This bulkhead closes the rear of a drone's fuel bay, so that no petrol or vapour reaches the camera bay behind it.

Datum: body's centre line, x to the left, y aft from the spinner's tip, z up from the propeller's axis. Front face at y 893.
- Fits inside the body's skin, about 266 mm wide at z 7, and from z −84 to 84.
- Wire bundles within 16.6 mm circles pass at x ±110, z 30.
- A 3 mm camera lead passes at x −55, z −68.
- A 6 mm drain hose passes at x 0, z 44.
- Two launch blocks bear on the front face, from x ±88 out to the skin and z −67 to −17. At launch each is pulled forward with up to 508 N, shared with the body's side.
- The airbag bay's rear edge, 96 mm wide, meets the front face from z 42 to 62.
- The camera turret's well begins at y 897.1, so the plate may be no more than 4 mm thick.
- Behind the wing's trailing edge a slot runs out in both sides of the skin, at about z 7. It is 1.7 mm high at the frame's front face and 0.7 mm at its rear face.
- As light as possible; 150 a year.

A closed wall with a large area should be stiff for its weight. Birch plywood 4 mm thick weighs about 100 g here. Aluminium of the same weight would be 1 mm thick and about an eighth as stiff in bending (70 × 1³ against 9 × 4³).

A laser cuts outline and holes in one pass, without a tool. The outline stands 0.1 mm inside the skin for glue, and allows for the body's taper across the plate's thickness, so a square-cut edge fits.

There are only four holes: 17 mm for the bundles, 6 mm for the camera lead and 6.2 mm for the hose. They can be potted shut. There are no lightening holes, since each would have to be sealed again. The wing's slot in the skin passes the frame's edge on both sides, and must be filled with glue when the frame is bonded.

The launch blocks bond to about 22 × 50 mm each. Even if the frame took all 508 N, the joint would see under 0.5 MPa.

CAD program (build123d, mm):

```python
"""Wing frame. The tank bay's rear wall, bonded all round.

Drawn lying flat: x is the brief's x, y is its z, and the front face is on top, at z 4.
"""

import math
from bisect import bisect
from functools import cache
from build123d import *

BOND = 0.1  # glue line
PLY = 4  # thickness of the plywood
SLIP = 0.2  # play of the drain hose in its hole
POD = [
    (70, 36, -39, 42, 0, 2, 2),
    (78, 45, -45, 45, 0, 2, 2),
    (100, 70, -59, 49, 5, 2.3, 2),
    (140, 97, -76, 53, 11, 2.9, 2.1),
    (200, 110, -86, 59, 17, 3.6, 2.2),
    (270, 121, -89, 64, 26, 4.4, 2.3),
    (400, 133, -90, 76, 37, 5.5, 2.3),
    (520, 137, -88, 86, 42, 6, 2.3),
    (680, 138, -87, 94, 45, 6, 2.3),
    (890, 135, -86, 86, 44, 6, 2.3),
    (1050, 112, -88, 62, 28, 6, 2.3),
    (1250, 76, -94, 18, 13, 5, 2.3),
    (1460, 47, -102, -52, 4, 4, 2.4),
    (1540, 39, -103, -58, 3, 3, 2.4),
    (1600, 30, -103, -73, 2, 2.5, 2.2),
    (1660, 14, -101, -93, 1, 2, 2),
]
POD_WALL = 1.6
DECK_LEAN = 3  # draft of the deck's sides
NOSE_Y, FIREWALL_Y, POD_END = 78, 270, 1460
WING_FRAME_Y = 893
TRUNK_HOLE = 17
WING_LOOM = (110, 30)
CAMERA_LOOM = (-55, -68)
LEAD_HOLE = 6
BAY_FLOOR = (42, 44)
SUMP_HOSE = 6
SPAR_Y = 715
WING_Z = 17.5
INCIDENCE = 3.5


def both(size):
    return -size, size


def facing(origin, z_dir, x_dir=None):
    return (Plane(origin, x_dir=x_dir, z_dir=z_dir) if x_dir else Plane(origin, z_dir=z_dir)).location


def spot(place, x=0, y=0, z=0):
    return (place * Pos(x, y, z)).position


def polar(r, degrees):
    return r * math.cos(math.radians(degrees)), r * math.sin(math.radians(degrees))


def smooth(points):
    return Edge.make_spline([Vector(p) for p in points], parameters=list(range(len(points))))


def closed(*curves):
    """A wire through smooth runs of points, with straight lines between them."""
    edges = []
    for curve, following in zip(curves, curves[1:] + curves[:1]):
        edges += [smooth(curve)] if len(curve) > 1 else []
        if math.dist(curve[-1], following[0]) > 1e-6:
            edges.append(Edge.make_line(curve[-1], following[0]))
    return Wire(edges)


WING = Pos(0, SPAR_Y, WING_Z) * Rot(-INCIDENCE, 0, 0)
PARTING = [(0, 0), (NOSE_Y + 40, 0), (FIREWALL_Y, 5), *((p.Y, p.Z) for p in (spot(WING, y=-100), spot(WING, y=200))), (POD_END, -78), (1700, -101)]


def parting(y, blend=20):
    """Height of the seam between hull and deck; along the wing it lies in the chord plane."""
    slopes = [(b[1] - a[1]) / (b[0] - a[0]) for a, b in zip(PARTING, PARTING[1:])]
    ramp = lambda run: max(run, 0) if abs(run) > blend else (run + blend) ** 2 / (4 * blend)
    return sum((after - before) * ramp(y - knee[0]) for before, after, knee in zip(slopes, slopes[1:], PARTING[1:]))


@cache
def pod_row(y):
    """The pod's sizes at y, on curves that pass through the rows and never overshoot them."""
    k = min(max(bisect([row[0] for row in POD], y) - 1, 0), len(POD) - 2)
    rate = lambda i, c: (POD[i + 1][c] - POD[i][c]) / (POD[i + 1][0] - POD[i][0])

    def slope(i, c):
        p, q = rate(max(i - 1, 0), c), rate(min(i, len(POD) - 2), c)
        return 2 * p * q / (p + q) if p * q > 0 else 0

    h = POD[k + 1][0] - POD[k][0]
    t = (y - POD[k][0]) / h
    return [(1 + 2 * t) * (1 - t) ** 2 * POD[k][c] + t * (1 - t) ** 2 * h * slope(k, c) + t * t * (3 - 2 * t) * POD[k + 1][c] + t * t * (t - 1) * h * slope(k + 1, c) for c in range(1, 7)]


def pod_point(y, side, angle, inset=0, thick=0):
    """x and z on the left of the deck (side 1) or hull (-1), inset under the skin; angle is 0 at the seam and 90 on the centre line. thick: of a square-cut plate that must fit there."""

    def skin(y, angle):
        half, keel, crown, lean, below, above = pod_row(y)
        top, lean, power = (crown, DECK_LEAN, above) if side > 0 else (keel, lean, below)
        u, r = polar(1, angle)
        swell = (abs(u) ** power + abs(r) ** power) ** (-1 / power)
        return complex((half - lean * r * swell) * u * swell, parting(y) + (top - parting(y)) * r * swell)

    here, along = skin(y, angle), skin(y, angle + 0.01) - skin(y, max(angle - 0.01, 0))
    outward = along / abs(along) * -1j * side
    taper = ((skin(y + 2, angle) - skin(y - 2, angle)) / 4 / outward).real
    point = here - outward * (inset * math.hypot(1, taper) + abs(taper) * thick / 2)
    if angle == 0:
        point += along * (here.imag - point.imag) / along.imag
    return point.real, point.imag


def pod_curve(y, side, inset=0, thick=0, gap=0, steps=16):
    """Points across the deck or hull, from the left seam to the right one."""
    rim = min(pod_point(y, s, 0, inset, thick)[0] for s in both(1)), parting(y) + side * gap
    left = [rim, *(pod_point(y, side, 90 * k / steps, inset, thick) for k in range(1, steps + 1))]
    return [(x, y, z) for x, z in left] + [(-x, y, z) for x, z in left[-2::-1]]


AFT = (0, 1, 0)
INSIDE = POD_WALL + BOND
SUMP_SPOUT = facing((0, WING_FRAME_Y, BAY_FLOOR[1]), AFT)


def frame_outline(front, thick, inset=INSIDE):
    flat = lambda side: [(x, z, 0) for x, _, z in pod_curve(front + thick / 2, side, inset, thick)]
    return Face(closed(flat(1), flat(-1)[::-1]))


def either_side(point):
    return [(x, point[1]) for x in both(point[0])]


def xz(places):
    return [(place.position.X, place.position.Z) for place in places]


with BuildPart() as frame:
    with BuildSketch():
        add(frame_outline(WING_FRAME_Y, PLY))
        for places, d in ((either_side(WING_LOOM), TRUNK_HOLE), ([CAMERA_LOOM], LEAD_HOLE), (xz([SUMP_SPOUT]), SUMP_HOSE + SLIP)):
            with Locations(*places):
                Circle(d / 2, mode=Mode.SUBTRACT)
    extrude(amount=PLY)

result = frame.part
```
